A conveyor drum's shell turns round a standing core, and this shaft holds the core's rear end in the frame. Measured from the shell's rear end, its shoulder stands 15 mm outside, against a 25 mm plate with a 20 mm slot; a 6206 bearing (30 x 62 x 16) starts 13 mm inside and must float 1.5 mm each way; a seal sleeve and a labyrinth collar, both put on from outside, cover the shaft from 10 mm inside to 7.5 mm outside; and an aluminium hub, 50 mm across with a 25 mm bore 32 mm long, begins 187 mm inside. The plate carries 2,250 N, 49 mm from the bearing's centre, with a safety of 1.5 on yield, and this end may have to take the whole drive torque, 33 N m running and 130 N m at a direct start, under daily wash-down with detergent, in 2,000 drums a year.

From the bearing inward the shaft sees 2,250 N × 49 mm = 110 N m, so I keep it solid. 304 resists the detergent uncoated. Both ends are turned on 35 mm bright bar, whose untouched middle gives the shoulders for bearing and hub.

The journal is ground to 29.97, so the bearing slides. Shoulder and circlip stand 19 apart, which gives the 16 mm ring its float. Further out the shaft is 29.9, and sleeve and collar pass freely. The flats are 26 long for the 25 mm plate.

The stub is 25.035, pressed into the hub and keyed. Taken as a round of 21 under the keyway, it bends at 121 MPa. Annealed 304 yields at about 205, a safety of 1.6 with the running torque. A direct start adds 72 MPa of shear: √(121² + 3 × 72²) = 174 MPa, or only 1.2. That misses the 1.5, which takes a yield of 1.5 × 174 = 261 MPa. So the bar is strain-hardened 304 with a yield of at least 300 MPa, which gives 300 / 174 = 1.7, and 2.4 with the running torque. Cold drawing hardens the skin most, and the stub is turned well below it, so the yield is certified on a test piece from within the stub's 25 mm.

The model, in build123d:

```python
"""Rear shaft."""

from build123d import *

def C(size):
    return chamfer, size


STUB_FIT = 0.035  # H7/s6: ground shaft stubs in the aluminium hubs
MAIN_BEARING = (30, 62, 16)  # ISO 15 6206, clearance C3: bore, outside, width
SHAFT_CLIPS = {30: (1.5, 28.6, 1.6, 5, 3.5), 20: (1.2, 19, 1.3, 4, 2.6), 17: (1, 16.2, 1.1, 3.8, 2.3), 15: (1, 14.3, 1.1, 3.6, 2.2)}  # DIN 471
SHAFT_KEY = (8, 7, 25, 4, 3.3)  # DIN 6885 A: width, height, length, depth in the shaft, depth in the hub
SHELL_L = 600
BOSS_H = 6
MAIN_Z = 13
FLOAT = 1.5  # play of the rear main bearing each way, for length tolerances and heat
COLLAR_Z = MAIN_Z + MAIN_BEARING[2]
SHAFT_D, FLATS, SHOULDER_Z, FLAT_L = 30, 20, -15, 26
JOURNAL_D = SHAFT_D - 0.03  # f6: the bearing's standing ring slides on it, also when warm
END_D = SHAFT_D - 0.1  # sleeve and collar pass freely over the shaft's end
REAR_END_Z = SHOULDER_Z - FLAT_L
COLLAR_D = 35  # as the bar: strain-hardened 304, yield at least 300 MPa within the stub's 25 mm
STUB_D = 25
STUB_L = 32
STUB_SEAT_D = STUB_D + STUB_FIT
FLANGE_T = 7
GEARBOX_Z = 62
GEARBOX_L = 84
SHIELD_Z = GEARBOX_Z + GEARBOX_L
CASING_Z = SHIELD_Z + FLANGE_T
CASING_L = 196
FLANGE_Z = CASING_Z + CASING_L
FLANGE_L = 64
REAR_STUB_Z = SHELL_L - FLANGE_Z - FLANGE_L  # from the shell's rear end
REAR_SHAFT_NOSE = [(END_D, REAR_END_Z, C(1)), (END_D, -BOSS_H - FLOAT - 1), (JOURNAL_D, -BOSS_H - FLOAT),
                   (JOURNAL_D, COLLAR_Z + FLOAT), (COLLAR_D, COLLAR_Z + FLOAT, C(0.3))]
REAR_SHAFT_TAIL = [(STUB_SEAT_D, REAR_STUB_Z + STUB_L, C(1)), (STUB_SEAT_D, REAR_STUB_Z), (COLLAR_D, REAR_STUB_Z, C(1))]


def half_section(corners):
    with BuildSketch(Plane.XZ) as section:
        Polygon(*[(d / 2, z) for d, z, *_ in corners], align=None)
        for d, z, (edge, size) in [corner for corner in corners if len(corner) == 3]:
            edge(section.vertices().sort_by_distance((d / 2, z))[0], size)
    return section.sketch.faces()[0]


def turned(corners):
    with BuildPart() as piece:
        revolve(half_section(corners), Axis.Z)
    return piece.part


def ring(bore, outside, start, length):
    return turned([(bore, start), (outside, start), (outside, start + length), (bore, start + length)])


def shaft_groove(seat, start):
    return ring(SHAFT_CLIPS[seat][1], seat + 1, start, SHAFT_CLIPS[seat][2])


def key_seat(key, shaft_d, z):
    """The floor of a keyway on the +x side of a shaft, with its length along the shaft."""
    return Plane((shaft_d / 2 - key[3], 0, z), (0, 0, 1), (1, 0, 0))


def shaft_keyway(key, shaft_d, z):
    with BuildPart() as keyway:
        with BuildSketch(key_seat(key, shaft_d, z)):
            SlotOverall(key[2], key[0])
        extrude(amount=key[1])
    return keyway.part


corners = [(0, REAR_END_Z), *REAR_SHAFT_NOSE, *REAR_SHAFT_TAIL[::-1], (0, REAR_STUB_Z + STUB_L)]
clip_z = MAIN_Z - FLOAT
stub_z = REAR_STUB_Z

with BuildPart() as shaft:
    revolve(half_section(corners), Axis.Z)
    with BuildSketch(Plane.XY.offset(SHOULDER_Z)):
        Rectangle(2 * SHAFT_D, 2 * SHAFT_D)
        Rectangle(FLATS, 2 * SHAFT_D, mode=Mode.SUBTRACT)
    extrude(amount=-2 * FLAT_L, mode=Mode.SUBTRACT)
    add(shaft_groove(SHAFT_D, clip_z - SHAFT_CLIPS[SHAFT_D][2]), mode=Mode.SUBTRACT)
    add(shaft_keyway(SHAFT_KEY, STUB_D, stub_z + STUB_L / 2), mode=Mode.SUBTRACT)

result = shaft.part
```
